The back of our robot vehicle needs a painted cover that a fitter pulls off rearward without tools. Thirty a year, indoors.

Origin: floor under the vehicle's middle, y rearward. At heights 41, 210 and 381 mm the outside must follow its neighbours:
- side seams at x ±244, 247, 244; y 207, 246, 204
- creases at x ±188, 194, 193; y 296, 302, 290
- bowed middle at y 341, 349.5, 338

A separate battery cover, 248 mm wide, fills the centre up to z 324. Its tab, 30 mm wide, tucks up behind this cover to z 332, so this cover holds its top in; the tab does not hinder a pull rearward.

Behind it are two steel rails with their faces at y 290. The upper spans z 356 to 376 and has 5.5 mm holes at x ±112, z 364; the lower spans z 80 to 100. Both reach x ±150.

Four sonar sensors, 16 mm across, look out at x ±30 and ±85, z 350. The cover bears its own weight and knocks from hands.

The surface curves both ways and the number is thirty, so I print it in PA12 powder, then fill and paint it. A mould would serve too few, and sheet would not take the double curve.

It is an arch with a 3 mm wall. The opening is 250 mm wide and reaches up to z 325, which leaves 1 mm round the battery cover.

Steel rails invite magnets. Four bosses hold 12 × 3 mm discs, two at the top and two at the foot. Each boss ends 1 mm short of the rail, so the magnet alone touches. Magnets hold poorly against sliding, so two 5 mm pegs enter the upper rail's holes and carry the weight. Their ends are chamfered to find the holes, and a straight pull frees the cover from the rails.

The sonars sit in 16.2 mm bores with bosses behind them, in a band sunk 0.8 mm into the face. Printing makes all these bosses in one piece with the skin.

The part in FreeCAD (millimetres):

```python
"""Rear cover."""

import math
import FreeCAD as App
import Part
from FreeCAD import Vector

BASE_TOP = 382
SKIRT_Z = 41
SKIN_TOP = 381
SHELL_WALL = 3
HULL = ((SKIRT_Z, 247, (188, 296), 341), (210, 250, (194, 302), 349.5), (SKIN_TOP, 247, (193, 290), 338))
SEAM_Y = (205, 244, 202)
BATTERY_COVER, SONAR_STRIP = (125, 325), (105, 336, 364)
CHASSIS_Z = 100  # the height of the chassis's underside
TOP_T = 6
RAIL_PEG, RAIL_Y = (112, 12), 290
MAGNET, PEG = (12, 3), (5, 6)
Y_AXIS = Vector(0, 1, 0)


def disc(at, r, y0, y1):
    """A cylinder along +y, between two distances from a point."""
    return Part.makeCylinder(r, y1 - y0, at + Y_AXIS * y0, Y_AXIS)


def block(x, y, z):
    """A box between pairs of coordinates."""
    return Part.makeBox(x[1] - x[0], y[1] - y[0], z[1] - z[0], Vector(x[0], y[0], z[0]))


def bow(seam, crease, apex, inset=0):
    """One end of the plan, toward +y: the facet's start, the crease and the apex, each moved in by inset."""
    r = (crease[0] ** 2 + (apex - crease[1]) ** 2) / 2 / (apex - crease[1])
    centre = Vector(0, apex - r, 0)
    along = (Vector(*crease) - Vector(*seam)).normalize()
    start = Vector(*seam) + Vector(-along.y, along.x, 0) * inset
    b = (start - centre).dot(along)
    end = start + along * (-b + math.sqrt(b * b - (start - centre).Length ** 2 + (r - inset) ** 2))
    return start, end, Vector(0, apex - inset, 0)


def through(values, z):
    """The value at height z on the parabola through the hull's three stations."""
    zs = [row[0] for row in HULL]
    return sum(v * (z - zs[k - 1]) * (z - zs[k - 2]) / (zs[k] - zs[k - 1]) / (zs[k] - zs[k - 2]) for k, v in enumerate(values))


def hull_at(z):
    """Seam, crease and apex of the end skins at a height."""
    seam = (through([r[1] for r in HULL], z) - 3, through(SEAM_Y, z) + 2, 0)
    crease = (through([r[2][0] for r in HULL], z), through([r[2][1] for r in HULL], z), 0)
    return seam, crease, through([r[3] for r in HULL], z)


def end_outline(z, inset):
    start, end, top = bow(*hull_at(z), inset)
    if inset:
        start = start - (end - start).normalize() * 14
    points = [Vector(-end.x, end.y, z), Vector(-start.x, start.y, z), Vector(start.x, start.y, z), Vector(end.x, end.y, z)]
    edges = [Part.LineSegment(p, q).toShape() for p, q in zip(points, points[1:])]
    edges.append(Part.Arc(points[3], Vector(0, top.y, z), points[0]).toShape())
    return Part.Wire(edges)


def end_body(z0, z1, inset=0):
    """The hull's end between two heights, toward +y."""
    return Part.makeLoft([end_outline(z, inset) for z in (z0, (z0 + z1) / 2, z1)], True, False, False, 8)


def magnet_bosses(places, within):
    """Bosses along +y, from a magnet's seat out to the skin."""
    bosses = []
    for at in places:
        boss = disc(at, MAGNET[0] / 2 + 2.5, 1, 70).common(within)
        bosses.append(boss.cut(disc(at, MAGNET[0] / 2 + 0.1, 0, MAGNET[1])))
    return bosses


def pegs(places, within):
    """Pegs that enter the rails' holes and bear a skin's weight, on bosses along +y."""
    bosses = []
    for at in places:
        boss = disc(at, PEG[0], 1, 70).common(within)
        tip = Part.makeCone(PEG[0] / 2 - 1, PEG[0] / 2, 1, at - Y_AXIS * PEG[1], Y_AXIS)
        bosses.append(boss.fuse([disc(at, PEG[0] / 2, 1 - PEG[1], 1), tip]))
    return bosses


RAIL_TOP_Z = BASE_TOP - TOP_T - 11
RAIL_UNDER_Z = CHASSIS_Z - 11
END_MAGNETS = [Vector(x, RAIL_Y, RAIL_TOP_Z) for x in (-138, 138)]
REAR_MAGNETS = END_MAGNETS + [Vector(x, RAIL_Y, RAIL_UNDER_Z) for x in (-140, 140)]
PEG_TOP_Z = BASE_TOP - TOP_T - RAIL_PEG[1]
END_PEGS = [Vector(s * RAIL_PEG[0], RAIL_Y, PEG_TOP_Z) for s in (1, -1)]
SONARS = [Vector(x, 322, 350) for x in (-85, -30, 30, 85)]


def rear_shell():
    return end_body(SKIRT_Z, SKIN_TOP).cut(end_body(SKIRT_Z - 1, SKIN_TOP + 1, SHELL_WALL))


def make_rear_cover():
    """Arch round the battery cover; the sonar sits in a sunk strip of its top band."""
    half, top = BATTERY_COVER
    within = end_body(SKIRT_Z, SKIN_TOP, 1.5)
    piece = rear_shell().cut(block((-half, half), (250, 360), (0, top)))
    bosses = magnet_bosses(REAR_MAGNETS, within) + pegs(END_PEGS, within)
    bosses += [disc(at, 10.5, 0, 30).common(within) for at in SONARS]
    piece = piece.fuse(bosses).removeSplitter()
    for at in SONARS:
        piece = piece.cut(disc(at, 8.1, -1, 40))
    x, z0, z1 = SONAR_STRIP
    strip = block((-x, x), (300, 360), (z0, z1))
    strip = strip.makeFillet(8, [e for e in strip.Edges if e.BoundBox.YLength > 50])
    return piece.cut(strip.cut(end_body(SKIRT_Z, SKIN_TOP, 0.8)))


result = make_rear_cover()
Part.show(result)
```
